Design the piece that holds the fixed end of a metal bellows and closes the valve's main joint. Its datum is the underside that rests on the gasket.

The gasket touches it on a 17 mm circle. Below the datum is a 15.5 mm bore in the body, 7.96 mm deep. Above, the bonnet's foot, 21.1 mm across, rests 1.6 mm over the datum; it has a 15.0 mm mouth, 1.8 mm deep, then a 13.5 mm bore. The joint is clamped with 8 kN, inside a nut bored 21.3 mm.

The bellows is 316L, 12.7 mm outside, with a wall of 0.27 mm. Its end must sit 7.0 mm below the datum, joined leak-tight with metal only, and it moves up and down above that. Gas at 48 bar reaches the piece from below and outside; the space round the bellows is dry. Bake-out is at 315 °C. Quantity: 3,000 yearly.

The bellows has to be welded, so the ring is 316, turned and bored from bar.

A flange 21.1 mm across and 1.6 mm thick carries the clamp load straight from foot to gasket. A sleeve reaches 7.5 mm down, leaving 0.46 mm above the body's floor. Its 13.5 mm bore clears the moving bellows by 0.4 mm all round. The wall is 0.8 mm, and outside pressure loads it with 4.82 × 7.55/0.8 = 45 MPa.

The bellows stands on a lip at the sleeve's lower end, 0.5 mm thick with an 11.7 mm hole. A thick lip would draw the heat away from the 0.27 mm wall; this one melts together with it. The seam is open to the torch from below.

A 15.45 mm pilot centres the ring in the body, and a 14.95 mm boss centres the bonnet on the ring. Sleeve and boss have broken edges to lead them in.

CAD program (build123d, mm):

```python
"""Weld ring."""

from build123d import *

PLAY, EDGE = 0.05, 0.3  # off the shaft of a slip fit; broken edges
REGISTER_D = 15.5
FLANGE_D, RING_T, BOSS_D, BOSS_H, PILOT_L = 21.1, 1.6, 15, 1.6, 1.5
SLEEVE_D, SLEEVE_L = 15.1, 7.5  # takes the lower end of the bellows down into the neck
LIP_T, LIP_ROOT_D = 0.5, 11.7  # thin rim, and the hole in it, that melts together with the bellows' lower end
BONNET_BORE = 13.5
PILOT_R, BOSS_R = (REGISTER_D - PLAY) / 2, (BOSS_D - PLAY) / 2
RING_BELOW = [(SLEEVE_D / 2 - EDGE, -SLEEVE_L), (SLEEVE_D / 2, EDGE - SLEEVE_L), (SLEEVE_D / 2, -PILOT_L - 0.5), (PILOT_R, -PILOT_L),
              (PILOT_R, 0), (FLANGE_D / 2, 0), (FLANGE_D / 2, RING_T)]
RING_ABOVE = [(BOSS_R - EDGE, RING_T + BOSS_H), (BOSS_R, RING_T + BOSS_H - EDGE), (BOSS_R, RING_T)]
RING_BORE = [(BONNET_BORE / 2, RING_T + BOSS_H), (BONNET_BORE / 2, LIP_T - SLEEVE_L)]


def turned(outline, plane=Plane.XZ, mode=Mode.ADD):
    """Revolves an outline, closed to the axis at both ends, about the plane's upright axis."""
    ends = [(0, z) for r, z in (outline[-1], outline[0]) if r]
    with BuildSketch(plane) as section:
        Polygon(*outline, *ends, align=None)
    revolve(section.sketch, Axis(plane.origin, plane.y_dir), mode=mode)


with BuildPart() as ring:
    turned(RING_BELOW + RING_ABOVE[::-1])
    turned(RING_BORE, mode=Mode.SUBTRACT)
    Hole(LIP_ROOT_D / 2)

result = ring.part
```
